- Purpose: hold a small motor and a propeller shaft parallel, so that their gears mesh.
- Datum: propeller axis, x toward the pod's outer end, z = 0 on the pod's two support lugs, in mm.
- Gears: module 0.3, 10 and 54 teeth, centres 9.65 apart. They run below z = 0.
- Motor: 8.5 diameter, 20 long, shaft down, axis at x = -9.65, front face at z = 1.0. Its can varies slightly in diameter. Two leads must get past.
- Shaft: 2 diameter, in two ball bearings of 2 x 5 x 2.5, with their outer faces at z = 0 and 18.6.
- The shaft's head and the gear hub keep the bearings from falling out.
- Lugs at radius 9.65, ±104 degrees from x, with 1.4 screws. A cover's bosses press down there at z = 1.0.
- The cover has a 7.35 hole round the shaft from z = 12 up. Over the motor seat, the underside of its deck is at z = 11.1.
- The pod's walls leave room from x = -15.5 to 11.2 at z = 0, 22.9 across at the widest and 16.6 at the motor's axis.
- Rotor torque up to 7 mN·m, thrust 0.6 N.
- 400,000 a year.

Centre distance is what matters, so motor seat and bearing tower are one ABS moulding, formed in one mould and tied by a 1 mm web.

A plain bore would be loose on small cans and split on large ones. I make the bore 8.6 mm with narrow ribs, and slit its far side from top to bottom. The two halves become sprung jaws whose ribs stand 0.1 mm into the can. They push it against the ribs facing the tower, and those set the mesh. The tooth force to resist is only 7 mN·m / 8.1 mm = 0.9 N. The 2.6 mm slit also leaves room for the leads. The ledge under the motor lies only on the tower side, so the jaws stay free to their lower edges.

The tower tapers to 7 mm at its top and passes the cover's hole. Its bearing seats have ribs 0.06 mm tight, enough to centre bearings that are held endwise by shaft and gear.

The part in build123d (millimetres):

```python
"""Carrier. Holds motor and rotor bearings at the gears' centre distance; about the rotor axis, with the lugs' faces (z = 0 in the brief) at z = 24.4."""

import math
from build123d import *

WALL = 1.0
RIB_DRAFT = math.tan(math.radians(0.7))
SMALL_CLEAR = 1.6
ARM_BOTTOM = 23.4
ARM_FLOOR = ARM_BOTTOM + WALL
POD_R = 12.5
POD_BACK = 17.5
POD_WALL = 1.15
POD = [(POD_R, 17.9, 11.8), (-POD_BACK, 6.7, 1.8)]
LUG_R, LUG_ANGLE, LUG_BOSS = 9.65, 104, 2.8  # outside the gear, where a driver reaches
MODULE = 0.3
PINION_TEETH = 10
GEAR_TEETH = 54
CENTRES = MODULE * (PINION_TEETH + GEAR_TEETH) / 2 + 0.05
MOTOR_D = 8.5
MOTOR_SEAT = 10
MOTOR_Z = ARM_FLOOR + WALL
BEARING_D = 5
BEARING_WIDE = 2.5
BEARING_LAND = 4.2
TOWER_TOP, TUBE_D = 43, 7
SEAT_RIBS, SEAT_RIB_D, SEAT_PLAY = 6, 0.5, 0.1  # motor and bearings sit on ribs in loose bores
MOTOR_PRESS = 0.02  # on the diameter; the ribs toward the tower set the gears' centre distance
JAW_RIB_AT, JAW_PRESS = 150, 0.1  # the seat's far half is two sprung jaws, whose ribs stand this far into the can and push it onto the others
BEARING_PRESS = 0.06  # only centres them: the shaft's head and the gear keep the bearings on their shoulders


def rect(x0, x1, y0, y1, r=0):
    return [(x0, y0, r), (x1, y0, r), (x1, y1, r), (x0, y1, r)]


def polar(r, angle):
    return r * math.cos(math.radians(angle)), r * math.sin(math.radians(angle))


def turned(corners, angle, about=(0, 0)):
    c, s = polar(1, angle)
    return [(about[0] + x * c - y * s, about[1] + x * s + y * c, *rest) for x, y, *rest in corners]


def flipped(corners, side, end):
    return [(side * x, end * y, *rest) for x, y, *rest in corners]


def outline(corners, z, inset=0.0, slope=0.0):
    """The closed line through rounded corners, moved in by inset, at height z + slope * y."""
    if sum(a[0] * b[1] - b[0] * a[1] for a, b in zip(corners, [*corners[1:], corners[0]])) < 0:
        corners = corners[::-1]
    points = [Vector(c[0], c[1]) for c in corners]
    ways = [(q - p).normalized() for p, q in zip(points, [*points[1:], points[0]])]
    bends = []
    for k, (point, corner) in enumerate(zip(points, corners)):
        a, b = ways[k - 1], ways[k]
        turn = math.atan2(a.cross(b).Z, a.dot(b))
        point += Vector(-a.Y - b.Y, a.X + b.X) * (inset / (1 + a.dot(b)))
        r = max(corner[2] - inset * math.copysign(1, turn), 0.2) if corner[2] else 0
        run, rise = r * math.tan(abs(turn) / 2), r / math.cos(turn / 2) - r
        bend = [point - a * run, point + (b - a).normalized() * rise, point + b * run] if r else [point]
        bends.append([Vector(p.X, p.Y, z + slope * p.Y) for p in bend])
    edges = []
    for bend, after in zip(bends, [*bends[1:], bends[0]]):
        edges += [Edge.make_three_point_arc(*bend)] if len(bend) == 3 else []
        edges.append(Edge.make_line(bend[-1], after[0]))
    return Wire(edges)


class Tiers(BasePartObject):
    """A straight loft through one outline at several (height, inset)."""

    def __init__(self, corners, *levels, mode=Mode.ADD):
        super().__init__(Solid.make_loft([outline(corners, *level) for level in levels], ruled=True), mode=mode)


class Pad(Tiers):
    """A rib, wall or pocket: its outline at the tip, wider at the root by the draft."""

    def __init__(self, corners, root, tip, draft=RIB_DRAFT, mode=Mode.ADD):
        super().__init__(corners, (root, -draft * abs(tip - root)), (tip, 0), mode=mode)


class Pin(BasePartObject):
    """A boss, peg or cored hole along z: d at the tip, wider at the root by the draft."""

    def __init__(self, d, root, tip, draft=RIB_DRAFT, mode=Mode.ADD):
        high, plane = abs(tip - root), Plane((0, 0, root), z_dir=(0, 0, tip - root))
        pin = Solid.make_cone(d / 2 + draft * high, d / 2, high, plane) if draft else Solid.make_cylinder(d / 2, high, plane)
        super().__init__(pin, mode=mode)


POD_PLAN = [*POD, *flipped(POD[::-1], 1, -1)]
LUGS = [polar(LUG_R, LUG_ANGLE), polar(LUG_R, -LUG_ANGLE)]
SEAT_RIB = rect(-SEAT_RIB_D / 2, 1, -SEAT_RIB_D / 2, SEAT_RIB_D / 2, SEAT_RIB_D / 2 - 0.02)


def ribbed_seat(d, press, mouth, floor, draft):
    """The room for a part of diameter d: a loose bore, less the straight ribs that grip it."""
    with BuildPart() as part:
        Pin(d + SEAT_PLAY, mouth, floor, draft)
        with PolarLocations((d - press + SEAT_RIB_D) / 2, SEAT_RIBS, 30):
            Pad(SEAT_RIB, floor, mouth, 0, mode=Mode.SUBTRACT)
    return part.part


def motor_room(mouth):
    """The motor's ribbed bore. Its ledge lies only toward the tower, so that the jaws are free down to their lower edges."""
    with BuildPart() as part:
        add(ribbed_seat(MOTOR_D, MOTOR_PRESS, mouth, ARM_FLOOR, RIB_DRAFT))
        for angle in (JAW_RIB_AT, -JAW_RIB_AT):
            Pad(turned(SEAT_RIB, angle, polar((MOTOR_D + SEAT_RIB_D) / 2 - JAW_PRESS, angle)), ARM_FLOOR, mouth, 0, mode=Mode.SUBTRACT)
        Pad(rect(SEAT_RIB_D, MOTOR_D, -MOTOR_D, MOTOR_D), ARM_FLOOR, MOTOR_Z, 0, mode=Mode.SUBTRACT)
    return part.part


seat_top = MOTOR_Z + MOTOR_SEAT
with BuildPart() as part:
    with BuildSketch(Plane.XY.offset(ARM_FLOOR)):
        add(Face(outline(POD_PLAN, 0, POD_WALL + 0.25)))
        with Locations((-POD_BACK, 0)):
            Rectangle(2 * (POD_BACK - CENTRES), 2 * POD_R, mode=Mode.SUBTRACT)
    extrude(amount=WALL)
    Pin(TUBE_D, ARM_FLOOR, TOWER_TOP)
    Pad(rect(-CENTRES, 0, -WALL / 2, WALL / 2), MOTOR_Z, seat_top - 1)
    for side in (1, -1):  # ribs from the tower to the screws
        Pad(turned(rect(0, LUG_R - LUG_BOSS / 2 - 0.3, -WALL / 2, WALL / 2), side * LUG_ANGLE), MOTOR_Z, MOTOR_Z + 2.5)
    with Locations((-CENTRES, 0)):
        Pin(MOTOR_D + 2 * WALL + 0.3, ARM_FLOOR, seat_top)
        add(motor_room(seat_top), mode=Mode.SUBTRACT)
        Pin(4.4, ARM_FLOOR, MOTOR_Z, 0, mode=Mode.SUBTRACT)
        Pad(rect(-MOTOR_D, 0, -1.3, 1.3), seat_top + 1, ARM_FLOOR, mode=Mode.SUBTRACT)  # parts the jaws, and passes the leads
    with Locations((-CENTRES, 0, seat_top)):
        Cone(MOTOR_D / 2 - 2 * JAW_PRESS, MOTOR_D / 2 + 0.3, 0.5, align=(Align.CENTER, Align.CENTER, Align.MAX), mode=Mode.SUBTRACT)
    middle = (ARM_FLOOR + TOWER_TOP) / 2
    for mouth, way in ((ARM_FLOOR, 1), (TOWER_TOP, -1)):
        add(ribbed_seat(BEARING_D, BEARING_PRESS, mouth, mouth + way * BEARING_WIDE, 0), mode=Mode.SUBTRACT)
        Pin(BEARING_D - 0.3, mouth, mouth + way * 0.35, 1, mode=Mode.SUBTRACT)
        Pin(BEARING_LAND - 0.15, mouth, middle, mode=Mode.SUBTRACT)
    with Locations(*LUGS):
        Pin(SMALL_CLEAR, ARM_FLOOR, MOTOR_Z, 0, mode=Mode.SUBTRACT)

result = part.part
```
